Keep the rear tyre's spray off the rider and goods of a delivery bicycle, 2,000 a year. The tyre is 666 mm across and 46 mm wide. From the rear axle, with angles up from straight ahead, the guard is screwed (M5) to two 12 mm cross bars: one at 60 degrees, its near side 356 mm away, and one 3 degrees below level, its centre 404 mm away, with its screw pointing 9 degrees up. M4 screws for a pair of wire stays go through its sides at 148 degrees, 334.5 mm out, and a reflector's M5 stud through its crown at 143 degrees. The frame's stays close in toward the lower bar: they are 58 mm apart 22 mm short of its centre, and 50 mm apart at its near side. People brush past the edges, and the whole bicycle has to stay light.

One constant section can be extruded in aluminium 6063-T6, rolled to a hoop, drilled and painted, with no press tool. The guard weighs about 0.4 kg; the same section in steel would weigh about 1.1 kg.

The section is 55.5 mm wide and 28 mm deep, with a 1.2 mm wall and 17 mm corners. A 3 mm bead along each long edge stiffens it and blunts it for passing legs. The cut ends have no bead, and the tail's stands behind the tyre, about 0.4 m above the ground, where square 1.2 mm edges could cut a leg. The edges of both ends are rounded to a 0.5 mm radius, inside and out, before painting. The beads' roots have the same radius, so that the rounding runs on unbroken from the wall round the bead.

From 168 to 52 degrees the crown follows the wheel at a radius of 356 mm, which leaves 22 mm above the tyre and meets the upper bar. The lower bar stands further out, so from there on the guard opens to a radius of 480 mm and runs on just past it. Both arcs share a tangent where they meet. Near the lower bar the closing stays would leave the 17 mm corners of a 57 mm section only 0.3 mm on each side, which paint and the errors of a brazed frame use up, so it could rub there. The 55.5 mm section leaves 1 mm on each side, and the wire stays spring in to it. The corners can't grow instead, as the 8 mm heads of the M4 screws need the sides flat from 17.5 mm below the crown.

The crown has three 5.5 mm holes, for the bars and the reflector, and the sides have 4.5 mm holes for the stays.

The part in FreeCAD (millimetres):

```python
"""Rear mudguard. The origin is on the ground, 333 mm below the rear axle; X points forward and Z up."""

import math
import FreeCAD as App
import Part
from FreeCAD import Vector


def sin(angle):
    return math.sin(math.radians(angle))


def cos(angle):
    return math.cos(math.radians(angle))


def way(angle):
    """A direction in the plane of the frame: 0 is forward, 90 is up."""
    return Vector(cos(angle), 0, sin(angle))


def at(point, angle=0):
    """A place in the plane of the frame, its X along that direction."""
    return App.Placement(point, App.Rotation(Vector(0, 1, 0), -angle))


def slope(a, b):
    return math.degrees(math.atan2(b.z - a.z, b.x - a.x))


def spot(place, *point):
    return place.multVec(Vector(*point))


def reach(start, angle, centre, radius):
    """How far a line runs from its start until it leaves a circle."""
    along = (centre - start).dot(way(angle))
    return along + math.sqrt(radius**2 - (centre - start).Length ** 2 + along**2)


REAR_R = 333
AXLE = Vector(0, 0, REAR_R)
STAY_ANGLE, CENTRES = -3, 518.4
BRACKET = AXLE + way(STAY_ANGLE) * CENTRES
CHAINSTAYS = at(AXLE, STAY_ANGLE)
SEAT_ANGLE = 115.5
SEAT = at(BRACKET, SEAT_ANGLE - 90)
BINDER = (-21.5, 0, 542)
BRIDGE_D = 12
SEAT_STAY_FOOT, BINDER_AT = spot(CHAINSTAYS, -4, 0, 24), spot(SEAT, *BINDER)
SEAT_STAY_ANGLE = slope(SEAT_STAY_FOOT, BINDER_AT)
SEAT_STAYS = at(SEAT_STAY_FOOT, SEAT_STAY_ANGLE)
GUARD_T = 1.2
BEAD_D = 3
EDGE_R = 0.5  # rounds the cut ends and the beads' roots
STAY_HOLE = 4.5
REAR_GUARD = dict(width=55.5, depth=28, corner=17)  # clears the closing stays by 1 mm on each side
REAR_GUARD_R, REAR_SWEEP_R, REAR_GUARD_ANGLES = 356, 480, (168, 52, 4.5)
REFLECTOR_ANGLE = 143
SWEEP_CENTRE = AXLE + way(REAR_GUARD_ANGLES[1]) * (REAR_GUARD_R - REAR_SWEEP_R)
UPPER_BRIDGE_X = reach(SEAT_STAY_FOOT, SEAT_STAY_ANGLE, AXLE, REAR_GUARD_R + BRIDGE_D / 2)
LOWER_BRIDGE_X = reach(AXLE, STAY_ANGLE, SWEEP_CENTRE, REAR_SWEEP_R + BRIDGE_D / 2)
UPPER_BRIDGE_AT, LOWER_BRIDGE_AT = spot(SEAT_STAYS, UPPER_BRIDGE_X, 0, 0), spot(CHAINSTAYS, LOWER_BRIDGE_X, 0, 0)
UPPER_SCREW, LOWER_SCREW = slope(AXLE, UPPER_BRIDGE_AT), slope(SWEEP_CENTRE, LOWER_BRIDGE_AT)
REAR_STAY = dict(screw=AXLE + way(148) * 334.5)


def line(a, b):
    return Part.LineSegment(Vector(*a, 0), Vector(*b, 0)).toShape()


def arc(a, b, c):
    return Part.Arc(Vector(*a, 0), Vector(*b, 0), Vector(*c, 0)).toShape()


def guard_section(plane, width, depth, corner):
    """X points from the crown toward the axle."""
    outer, inner = width / 2, width / 2 - GUARD_T
    flat = outer - corner
    outer_mid = corner * (1 - math.sqrt(0.5))
    inner_mid = (corner - GUARD_T) * (1 - math.sqrt(0.5))
    bead = BEAD_D / 2
    # The root's radius leaves the wall at root and meets the bead at neck
    drop, share = GUARD_T + EDGE_R - bead, bead / (bead + EDGE_R)
    root = depth - math.sqrt((bead + EDGE_R) ** 2 - drop**2)
    neck, neck_side = depth - (depth - root) * share, outer - bead - drop * share
    # Halfway round the root's radius, between the wall and the bead
    half = (90 + math.degrees(math.atan2(drop, depth - root))) / 2
    root_mid, root_side = root + EDGE_R * cos(half), inner - EDGE_R + EDGE_R * sin(half)
    section = Part.Face(
        Part.Wire(
            [
                line((depth, outer), (corner, outer)),
                arc((corner, outer), (outer_mid, outer - outer_mid), (0, flat)),
                line((0, flat), (0, -flat)),
                arc((0, -flat), (outer_mid, outer_mid - outer), (corner, -outer)),
                line((corner, -outer), (depth, -outer)),
                arc((depth, -outer), (depth, BEAD_D - outer), (neck, -neck_side)),  # beads stiffen and blunt the edges
                arc((neck, -neck_side), (root_mid, -root_side), (root, -inner)),
                line((root, -inner), (corner, -inner)),
                arc((corner, -inner), (GUARD_T + inner_mid, inner_mid - inner), (GUARD_T, -flat)),
                line((GUARD_T, -flat), (GUARD_T, flat)),
                arc((GUARD_T, flat), (GUARD_T + inner_mid, inner - inner_mid), (corner, inner)),
                line((corner, inner), (root, inner)),
                arc((root, inner), (root_mid, root_side), (neck, neck_side)),
                arc((neck, neck_side), (depth, outer - BEAD_D), (depth, outer)),
            ]
        )
    )
    section.Placement = plane
    return section


def guard_arc(centre, radius, start, end):
    plane = at(centre + way(start) * radius, start + 180)
    return guard_section(plane, **REAR_GUARD).revolve(centre, Vector(0, 1, 0), start - end)


tail, knee, nose = REAR_GUARD_ANGLES
result = guard_arc(AXLE, REAR_GUARD_R, tail, knee).fuse(guard_arc(SWEEP_CENTRE, REAR_SWEEP_R, knee, nose))
result = result.removeSplitter()

for point, angle in (
    (UPPER_BRIDGE_AT, UPPER_SCREW),
    (LOWER_BRIDGE_AT, LOWER_SCREW),
    (AXLE + way(REFLECTOR_ANGLE) * REAR_GUARD_R, REFLECTOR_ANGLE),
):
    result = result.cut(Part.makeCylinder(5.5 / 2, 20, point - way(angle) * 10, way(angle)))

result = result.cut(
    Part.makeCylinder(STAY_HOLE / 2, 120, REAR_STAY["screw"] - Vector(0, 60, 0), Vector(0, 1, 0))
)

# The cut ends, the only flat faces that don't look sideways, are blunted for passing legs
ends = [face for face in result.Faces if isinstance(face.Surface, Part.Plane) and abs(face.Surface.Axis.y) < 1e-4]
result = result.makeFillet(EDGE_R, [edge for face in ends for edge in face.Edges])

Part.show(result)
```
